- End cover of a 138 mm conveyor drum; it passes the drive from a ring gear to the shell. In mm, inward from the drum's end face.
- Shell: from 6, 136 across; bore 132 to 27.5, then 131 from 29.5 to 48, where two O-rings of 2.5 cord seal.
- Bearing 72 x 17 at 24 to 41; two shaft seals 55 x 7 at 7.5 to 21.5; cap spigot 57.1, down to 5; glued plate 123.5 x 1 with a 64.5 hole.
- Ring gear 125.92 x 24 from 43: six places at 60° on a 115 circle, two opposite for 5 mm pins, four for M4 screws.
- Pinion from 44, out to radius 51.2.
- Load: 104 Nm, 2,850 N from the belt, 2,130 N from the teeth, either direction.
- Oil inside, up to 0.5 bar, hosing outside.
- Two M10x1 puller screws, 94 apart, draw it.
- 3,000 a year.

The cover must drive the shell, hold a bearing and keep oil in. It is gravity die-cast in A356 and heat-treated to T6, for strength and oil-tight walls; the fits are then machined.

- **Drive:** the 132.1 mm seat is 0.1 tight and bonded. 104 Nm at 66 mm is 1,576 N, over 8,090 mm² only 0.2 MPa. Each pin carries 104,000 / 115 = 904 N, or 15 MPa on its 5 x 12 mm hole.
- **Sealing:** both O-ring grooves lie behind the press seat, so the press fit never scrapes their bore. Their 127 mm floor leaves 2.0 mm for the 2.5 mm cord, a 20% squeeze.
- **Body:** drafted pockets from both sides leave a 5 mm web. Ribs join hub and rim, and 12 mm bosses take screws and pins. The plate covers the outer pockets.
- **Pulling:** the M10x1 holes are blind. They end 7 mm short of the oil side, so no plug has to seal them. The plate hides them and the seat is bonded: before pulling, the oil is drained, the plate taken off and the shell warmed over the seat until the bond lets go.

CAD program (build123d, mm):

```python
"""Gear cover."""

from math import cos, radians, sin, tan
from typing import NamedTuple
from build123d import *

UP, DOWN = (Align.CENTER, Align.CENTER, Align.MIN), (Align.CENTER, Align.CENTER, Align.MAX)
EDGE = 0.3  # broken edges


class Ring(NamedTuple):
    bore: float
    d: float
    width: float


def polar(radius, angle):
    return radius * cos(radians(angle)), radius * sin(radians(angle))


MAIN_BEARING = Ring(35, 72, 17)
SEAL = Ring(42, 55, 7)  # DIN 3760 AS
SPRING_PIN = Ring(3, 5, 28)
M4 = 4
M4_CORE = 3.3
MAIN_FIT = 0.05
RIM_FIT = 0.1
SPIGOT_PLAY = 0.08
STOCK, DRAFT, POCKET_DRAFT, RIB, CORNER_R, CAST_R = 1, 1, 1.5, 4, 3, 1.5
END_D = 137
FLANGE_T = 6
SEAT_D, SEAT_L, LEAD_L, LEAD = 132, 21.5, 2, 1.4  # the press seat, and lead-ins
O_SEAT_D = 131
COVER_H, COVER_EDGE, COVER_RIM_D, COVER_HUB_D, COVER_BOSS_D = 46, 1, 120, 84, 12
COVER_WEB, OUTER_RIM_D, SEAL_HUB_D = 5, 119, 68  # the pockets behind the face plate
O_RING_BORE = 127
O_GROOVE_W = 3.3
O_RINGS_AT = (32, 38)
MAIN_AT = 24
MAIN_END, MAIN_BORE = MAIN_AT + MAIN_BEARING.width, MAIN_BEARING.d - MAIN_FIT
SEAL_AT, SEAL_SHOULDER_D = 7.5, 50  # two seals back to back, packed with grease, go in from outside to a shoulder
SEALS_END = SEAL_AT + 2 * SEAL.width
PLUG_R = 47
PLUG_BOSS_W = 22
PLUG_TAP = 15
PLUG_D = 10
PLUG_PITCH = 1
PULLER_DRILL = 17  # the blind holes that a puller screws into
PLATE, PLATE_RECESS_D = Ring(64.5, 123.5, 1), 124
CAP_SEAT_D = 57
CAP_SPIGOT = 5
RING, RING_AT = Ring(96.5, 126, 24), 43
RING_BOSSES = 6
RING_SCREW_R = 57.5
RING_TAP = 13
RING_DRILL = 16
RING_TURN = 180 / RING_BOSSES  # the puller holes lie between two inner ribs
RING_XY = [polar(RING_SCREW_R, RING_TURN + 360 * k / RING_BOSSES) for k in range(RING_BOSSES)]
PIN_XY, PIN_IN_COVER = RING_XY[1::3], 12  # two pins carry the torque and four screws clamp
SCREW_XY = [xy for xy in RING_XY if xy not in PIN_XY]
COVER_FLANGE = [(END_D - 2 * COVER_EDGE, 0), (END_D, COVER_EDGE)]
COVER_SPIGOT = [(END_D, FLANGE_T - EDGE), (END_D - 2 * EDGE, FLANGE_T), (SEAT_D + RIM_FIT, FLANGE_T),
                (SEAT_D + RIM_FIT, FLANGE_T + SEAT_L - LEAD_L / 2), (O_SEAT_D - SPIGOT_PLAY, FLANGE_T + SEAT_L + LEAD_L / 2),
                (O_SEAT_D - SPIGOT_PLAY, COVER_H - LEAD_L), (O_SEAT_D - LEAD, COVER_H)]
COVER_INSIDE = [(RING.d, COVER_H), (RING.d, RING_AT), (2 * RING_SCREW_R - COVER_BOSS_D - 2, RING_AT),
                (2 * RING_SCREW_R - COVER_BOSS_D - 2, MAIN_END), (MAIN_BEARING.d + 1, MAIN_END), (MAIN_BORE, MAIN_END - 1),
                (MAIN_BORE, MAIN_AT), (SEAL_SHOULDER_D, MAIN_AT)]
COVER_FACE = [(SEAL_SHOULDER_D, SEALS_END), (SEAL.d, SEALS_END), (SEAL.d, SEAL_AT), (CAP_SEAT_D, CAP_SPIGOT),
              (CAP_SEAT_D, PLATE.width + EDGE), (CAP_SEAT_D + 2 * EDGE, PLATE.width), (PLATE_RECESS_D, PLATE.width),
              (PLATE_RECESS_D, EDGE), (PLATE_RECESS_D + 2 * EDGE, 0)]


def section(points, rounded=()):
    """Half a section, from (diameter, z) corners, to be revolved about z; rounded numbers the corners that are filleted."""
    places = [Vector(d / 2, 0, z) for d, z in points]
    face = Face(Wire.make_polygon(places))
    return face.fillet_2d(CAST_R, [face.vertices().sort_by_distance(places[k])[0] for k in rounded]) if rounded else face


def band(bore, d, z, width):
    return section([(bore, z), (d, z), (d, z + width), (bore, z + width)])


def drafted(length, angle=DRAFT):
    """What a cast diameter gains over a length."""
    return 2 * abs(length) * tan(radians(angle))


def cone(d, start, end, angle=DRAFT):
    """A core pin or boss that has diameter d at start and narrows toward end."""
    return Solid.revolve(section([(0, start), (d, start), (d - drafted(end - start, angle), end), (0, end)]), 360, Axis.Z)


def pockets(outlines, depth, angle=POCKET_DRAFT):
    """Drafted cores with rounded tips, along the normal of their sketch."""
    with BuildPart() as cores:
        extrude(outlines, amount=depth, taper=angle)
        fillet(cores.edges().group_by(Axis((0, 0, 0), outlines.faces()[0].normal_at()))[-1], CAST_R)
    return cores.part


def looking_down(z):
    return Plane((0, 0, z), x_dir=(1, 0, 0), z_dir=(0, 0, -1))


def cover_casting(geared):
    top, flange, seat, more = COVER_H + STOCK, FLANGE_T + STOCK, MAIN_AT + STOCK, 2 * STOCK
    with BuildPart() as casting:
        revolve(section([
            (END_D + more + drafted(flange + STOCK), -STOCK), (END_D + more, flange), (SEAT_D + more + drafted(top - flange), flange),
            (SEAT_D + more, top), (MAIN_BEARING.d - more, top), (MAIN_BEARING.d - more - drafted(top - seat, POCKET_DRAFT), seat),
            (SEAL_SHOULDER_D - more, seat), (SEAL_SHOULDER_D - more - drafted(seat + STOCK, POCKET_DRAFT), -STOCK)], rounded=(2, 5)), Axis.Z)
        with BuildSketch(looking_down(top), mode=Mode.PRIVATE) as inner:
            Circle(COVER_RIM_D / 2)
            Circle(COVER_HUB_D / 2, mode=Mode.SUBTRACT)
            with PolarLocations(RING_SCREW_R, RING_BOSSES, RING_TURN):
                Rectangle(RING_SCREW_R, RIB, mode=Mode.SUBTRACT)
                if geared:
                    Circle(COVER_BOSS_D / 2, mode=Mode.SUBTRACT)
            fillet(corners(inner), CORNER_R)
        add(pockets(inner.sketch, top - MAIN_AT), mode=Mode.SUBTRACT)
        with BuildSketch(Plane.XY.offset(-STOCK), mode=Mode.PRIVATE) as outer:
            Circle(OUTER_RIM_D / 2)
            Circle(SEAL_HUB_D / 2, mode=Mode.SUBTRACT)
            with PolarLocations(RING_SCREW_R, RING_BOSSES):
                Rectangle(RING_SCREW_R, RIB, mode=Mode.SUBTRACT)
            Rectangle(END_D, PLUG_BOSS_W, mode=Mode.SUBTRACT)
            fillet(corners(outer), CORNER_R)
        add(pockets(outer.sketch, MAIN_AT - COVER_WEB + STOCK), mode=Mode.SUBTRACT)
        with PolarLocations(PLUG_R, 2):
            add(cone(PLUG_D - more, -STOCK, PLUG_TAP, 2 * POCKET_DRAFT), mode=Mode.SUBTRACT)
    return casting.part


def corners(sketch):
    """The vertices at which a sketch's outline has a kink."""
    def kinked(vertex):
        a, b = (edge.tangent_at(Vector(vertex)) for edge in sketch.edges() if vertex in edge.vertices())
        return a.cross(b).length > 0.01
    return sketch.vertices().filter_by(kinked)


def turned_cover(geared):
    with BuildPart() as cover:
        add(cover_casting(geared))
        revolve(section(COVER_FLANGE + COVER_SPIGOT + COVER_INSIDE + COVER_FACE), Axis.Z, mode=Mode.INTERSECT)
        for z in O_RINGS_AT:
            revolve(band(O_RING_BORE, END_D, z - O_GROOVE_W / 2, O_GROOVE_W), Axis.Z, mode=Mode.SUBTRACT)
    return cover.part


with BuildPart() as cover:
    add(turned_cover(geared=True))
    for places, d, depth in ((SCREW_XY, M4, RING_TAP), (SCREW_XY, M4_CORE, RING_DRILL), (PIN_XY, SPRING_PIN.d, PIN_IN_COVER)):
        with Locations((0, 0, RING_AT)), Locations(*places):
            Cylinder(d / 2, depth, align=DOWN, mode=Mode.SUBTRACT)
    with PolarLocations(PLUG_R, 2):
        for d, depth in ((PLUG_D, PLUG_TAP), (PLUG_D - PLUG_PITCH, PULLER_DRILL)):
            Cylinder(d / 2, depth, align=UP, mode=Mode.SUBTRACT)

result = cover.part
```
